A brush head rests on moving escalator treads by a runner on each side. The runner sets how deep the bristles reach and keeps the steel off the cleats.

Datum: head's front (y, to the rear) and 5 mm below the cleat tops (z). Treads arrive from the front.
- Side plate: M5 threads at y 19, 124 and 229, z 21.
- Bearing housings and belt: radius 33 about y 61 and y 187, both at z 45.
- Steel edges: z 12, back to y 270.
- A cover's flanges begin at z 35, and its flat face hangs 22 mm out from the side plate.
- Height adjustable 2 mm each way as bristles wear.
- Cleats 9 mm apart; one step may stand 4 mm proud.
- Load: 270 N, all on one runner at worst, wet, at 0.5 m/s.
- 600 a year.

Acetal slides on wet cleats without scoring them, so it is milled from 15 mm sheet. That width always spans a whole 9 mm pitch.

The sole runs from y 5 to y 285, past the last steel. Each end has a ramp 20 mm long that rises 11 mm, well over the 4 mm of a proud step, with a 20 mm radius at its heel.

Three upright slots give the 2 mm of adjustment each way. Two arcs of 35.5 mm radius clear the housings and belt by 2.5 mm, and the top at z 32 lies 3 mm under the cover's flanges. With the bar set right up, 0.5 mm and 1 mm are left.

The arcs leave 4.5 mm of acetal above the sole. With all 270 N there, taken as a clamped span of 40 mm, that is 270 × 40 / 8 / 50.6 mm³ = 27 MPa. Acetal stands about twice that.

The model, in build123d:

```python
"""Glide bar. A runner on each side carries the head on the cleats, and its ramps take a proud step; its slots set the bristles' depth as they wear. Drawn with the head's y and z as x and y, and the bar's thickness along z."""

from build123d import *

ROLLER_Y = (61, 187)
ROLLER_Z = 45
GLIDE_T, GLIDE_Y, GLIDE_TOP, GLIDE_RAMP = 15, (5, 285), 32, (20, 11)
GLIDE_SCREWS, GLIDE_SET, GLIDE_CLEAR = [(y, 21) for y in (19, 124, 229)], 2, 33.5  # the last: radius round housing and belt, with 0.5 to spare
TREAD_Z = 5
CLEAR = {3: 3.4, 4: 4.5, 5: 5.5, 6: 6.6, 8: 9}


def rounded(points, radii=0, inset=0):
    """A polygon with a radius at each corner, drawn in by inset."""
    face = Face(Wire.make_polygon(points))
    face = face if face.normal_at().Z > 0 else Face(Wire.make_polygon(points[::-1]))
    for point, r in zip(points, radii if isinstance(radii, (list, tuple)) else [radii] * len(points)):
        if r:
            face = face.fillet_2d(r, [min(face.vertices(), key=lambda v: (Vector(v) - Vector(point)).length)])
    return Face(face.outer_wire().offset_2d(-inset)) if inset else face


(y0, y1), (ramp, rise) = GLIDE_Y, GLIDE_RAMP
with BuildPart() as bar:
    with BuildSketch():
        add(rounded([(y0, GLIDE_TOP), (y0, TREAD_Z + rise), (y0 + ramp, TREAD_Z), (y1 - ramp, TREAD_Z), (y1, TREAD_Z + rise), (y1, GLIDE_TOP)], [3, 3, 20, 20, 3, 3]))
        with Locations([(y, ROLLER_Z) for y in ROLLER_Y]):
            Circle(GLIDE_CLEAR + GLIDE_SET, mode=Mode.SUBTRACT)
        with Locations(GLIDE_SCREWS):
            SlotCenterToCenter(2 * GLIDE_SET, CLEAR[5], rotation=90, mode=Mode.SUBTRACT)
    extrude(amount=GLIDE_T)

result = bar.part
```
